- A raised, rounded hood piece that closes one front shoulder of an indoor truck, from the side panel to a lower centre cover. 50 a year.
- Datum: (distance forward of the rear wall, height over the floor), in mm.
- The side frame's inner face is 468 from the centreline. M4 countersunk screws come through it at (476, 330), (438, 720), (374, 1020), (257, 1180) and (55, 1248).
- The side panel's edge rises 494 forward and turns at (494, 470), (438, 840), (384, 1063) and (185, 1287), with radii of 1,500, 2,000, 115 and 145, then falls to (0, 1259) at the rear wall. The side frame ends 6 inside this edge.
- A 10 mm seal lies between the side panel's edge and this part's skin.
- The inner side ends 222 from the centreline, where a flat cheek is glued on. The centre cover beside it is 553 forward and 1,283 high, and must lie lower than the crest.
- A skirt ends below at height 280; the rear wall closes the back.
- Loads: knocks and leaning hands. People see it at eye level.

The skin curves in two directions, and 50 a year suits a single-sided tool. I form it from ABS sheet over a male tool, with the outer side face on top of the tool. From there every section grows toward the crest, so the part has draft all round and lifts off.

The wall is 4 mm, stiffened by its own curve. The side face is trimmed to a flange that follows the edge. It reaches about 42 mm in from the seal's outer edge, 26 mm of it behind the side frame. Five 5 mm holes in it take melted-in M4 inserts, so the cover can come off often without wearing the plastic.

The skin turns into the flange with a 10 mm radius, which keeps the sheet from thinning at a sharp edge. The crest rises to 1,316 mm, about 33 mm above the centre cover. The foot is trimmed at 282 mm, 2 mm over the skirt. The inner side stays open, as the tool needs.

The model, in CadQuery:

```python
"""Near wing."""

import math
import cadquery as cq

BASE_NOSE = -744
BASE_HALF = 473
MAST_DEEP, MAST_TOP = 100, 2080
WALL_T = 5
INNER = BASE_HALF - WALL_T
BAY_REAR = -MAST_DEEP - WALL_T
SEAL_W = 10
WING_RIM = 222
WING_WALL = 4
WING_FOOT = 282
WING_LAP = 34
WING_CORNER = 10
TRIM = 0.1  # what the trimmed edges of a wing may stand proud
WING_Y = INNER - TRIM
WING_DEEP = WING_Y - WING_RIM - TRIM
WING = [  # x and z at the side panel, x and z at the crest, width and fullness of the round between them, and the straight share that gives the draft
    (-611, 200, -694, 150, 105, 2.0, 0.2), (-611, 290, -694, 290, 105, 2.0, 0.2), (-608, 440, -694, 440, 135, 1.9, 0.2), (-582, 660, -692, 660, 200, 1.7, 0.15),
    (-547, 865, -688, 865, 250, 1.6, 0.1), (-511, 1022, -680, 1040, 260, 1.5, 0.1), (-484, 1087, -661, 1112, 260, 1.5, 0.1), (-441, 1136, -612, 1165, 260, 1.5, 0.1),
    (-353, 1237, -500, 1277, 260, 1.5, 0.1), (-316, 1268, -462, 1304, 260, 1.5, 0.15), (-279, 1283, -415, 1316, 260, 1.5, 0.35), (-235, 1288, -345, 1315, 260, 1.5, 0.8),
    (-170, 1281, -220, 1301, 260, 1.5, 1), (-105, 1271, -115, 1286, 260, 1.5, 1), (-40, 1261, -10, 1270, 260, 1.5, 1)]
WING_RUNS = [0.0]  # the spline parameter of each row
for a, b in zip(WING, WING[1:]):
    WING_RUNS.append(WING_RUNS[-1] + math.dist(a[:2], b[:2]) + math.dist(a[2:4], b[2:4]))
WING_DEPTHS = (0, 5, 12, 22, 35, 52, 72, 95, 120, 145, 170, 195, 220, 245, 270, 295)
WING_SCREWS = [(-581, 330), (-543, 720), (-479, 1020), (-362, 1180), (-160, 1248)]


def wing_spot(row, depth):
    """The point of a row that lies depth inboard of the side frame."""
    x0, z0, x1, z1, wide, fullness, straight = row
    share = (1 - straight) * (1 - (1 - min((depth + 2) / wide, 1)) ** fullness) ** (1 / fullness) + straight * depth / WING_DEEP
    return cq.Vector(x0 + (x1 - x0) * share, depth, z0 + (z1 - z0) * share)


def wing_curve(points):
    return cq.Edge.makeSpline(points, parameters=WING_RUNS)


def wing_line(depth, wall=0):
    """The wing's outline at that depth, or that of the room wall inside it."""
    points = []
    for row, run in zip(WING, WING_RUNS):
        point, outer = wing_spot(row, depth), depth - wall
        for _ in range(4 if wall else 0):
            along = wing_curve([wing_spot(r, outer) for r in WING]).tangentAt(run, mode="parameter")
            inward = (wing_spot(row, outer + 0.5) - wing_spot(row, outer - 0.5)).cross(along).normalized()
            point, outer = wing_spot(row, outer) + inward * wall, depth - wall * inward.y
        points.append(cq.Vector(point.x, depth, point.z))
    return wing_curve(points)


def wing_section(line, more=0):
    """The line closed by a corner, more beyond its ends."""
    a, b = line.startPoint(), line.endPoint()
    corner = cq.Vector(b.x + more, a.y, a.z - more)
    return cq.Wire.assembleEdges([line, cq.Edge.makeLine(b, corner), cq.Edge.makeLine(corner, a)])


def wing_body(wall=0):
    depths = [d + wall * (1 - d / WING_DEPTHS[-1]) - 2 * (d == WING_DEPTHS[-1] and not wall) for d in WING_DEPTHS]
    body = cq.Solid.makeLoft([wing_section(wing_line(d, wall), wall * (5 + d / 20)) for d in depths])
    return (
        cq.Workplane(obj=body)
        .faces("<Y")
        .edges(cq.selectors.LengthNthSelector(-1))
        .fillet(WING_CORNER - wall)
    )


def wing_opening():
    """What lies inside the wing's flange."""
    edge = wing_curve([cq.Vector(row[0], 0, row[1]) for row in WING])
    ways = [edge.tangentAt(run, mode="parameter") for run in WING_RUNS]
    lap = WING_LAP + SEAL_W
    line = wing_curve([cq.Vector(row[0] + way.z * lap, -1, row[1] - way.x * lap) for row, way in zip(WING, ways)])
    return cq.Workplane("XZ").add(wing_section(line, 10)).toPending().extrude(-(2 * WING_WALL + 1))


def make_near_wing():
    """Its flange lies behind the side frame at y = 0, and y runs toward the centreline.

    The rear wall's face is x = -105 and forward is -x; z is the height over the floor.
    """
    screws = cq.Workplane("XZ").pushPoints(WING_SCREWS).circle(5 / 2).extrude(-(WING_WALL + 1))
    return (
        cq.Workplane("XY", origin=(BASE_NOSE, -1, WING_FOOT))
        .box(BAY_REAR - 5 * TRIM - BASE_NOSE, WING_DEEP + 1, MAST_TOP - WING_FOOT, centered=False)
        .intersect(wing_body())
        .cut(wing_body(WING_WALL))
        .cut(wing_opening())
        .cut(screws)
    )


result = make_near_wing()
```
